Behind the face of an animal figure, one part must carry both eyes and the small gearmotor that blinks them. With the motor's shaft as datum, the eyes' stems stand 148 mm to each side at the same height, each with a 10 mm shoulder and a 6 mm threaded end, and the 25 mm wide top of the steel skull tube lies 46.7 mm below. The motor has a 6 mm collar and three M3 screws evenly spaced on a 26 mm circle, one of them level with the shaft on the side away from the switch; its switch takes M3 screws 11.8 mm out and 5.15 mm down, and 34 mm out and 5.15 mm up. A blink can put 40 N sideways on a stem, 32 mm in front of the part. Twenty are made a year.

Everything mounts square to one plane, so a flat 4 mm S235 plate does the job and keeps motor and eyes in line. It is laser-cut to a T on a short foot. The foot is 24 mm wide and stands on the 25 mm tube, where it is welded.

The blink's pull bends the arm out of its plane: 40 × 32 = 1,280 N mm. The weakest section is at a stem's hole, where 18.6 mm of width less 6.1 mm remains: 1,280 / 33.3 = 38 MPa. The arms grow to 26 mm toward the middle.

The stem holes are drilled to 6.1 mm in a jig, because they locate the eyes. The switch's two M3 threads are tapped in the plate. An 8 mm hole clears the motor's collar by 1 mm all round.

The model, in CadQuery:

```python
"""Eye bracket."""

import cadquery as cq

TUBE = 40
PLATE = 4
HEAVY_PLATE = 10
DECK_Z = 1096
PILLOW_HIGH = 33.3
PITCH_Z = DECK_Z + HEAVY_PLATE + PILLOW_HIGH
SKULL_TOP = PITCH_Z - TUBE / 2
EYE_Y = 148
EYE_Z = 1166
EYE_SEAT = 6.1
MOTOR_COLLAR = 6
MOTOR_SCREW = 3
MOTOR_CIRCLE = 26
CRANK_HUB = 16
SWITCH_GAP = 1
SWITCH_HOLES = ((2.8, -5.15), (25, 5.15))
CLEARANCE = {3: 3.4, 4: 4.5, 6: 6.6, 8: 9, 10: 11}

switch_screws = [(CRANK_HUB / 2 + SWITCH_GAP + x, y) for x, y in SWITCH_HOLES]

foot, half = SKULL_TOP - EYE_Z, EYE_Y + 10
outline = [(-12, foot), (12, foot), (22, -13), (half, -9), (half, 9), (24, 13), (16, 19), (-16, 19), (-24, 13), (-half, 9), (-half, -9), (-22, -13)]

# An outline with rounded corners
plate = cq.Workplane("XY").polyline(outline).close().extrude(PLATE).edges("|Z").fillet(2)

# The shaft's way, three motor screws, and two M3 threads for the park switch; then the eye seats
result = (
    plate.faces(">Z")
    .workplane(origin=(0, 0, 0))
    .hole(MOTOR_COLLAR + 2)
    .polarArray(MOTOR_CIRCLE / 2, 60, 360, 3)
    .hole(CLEARANCE[MOTOR_SCREW])
    .pushPoints(switch_screws)
    .hole(3)
    .pushPoints([(-EYE_Y, 0), (EYE_Y, 0)])
    .hole(EYE_SEAT)
)
```
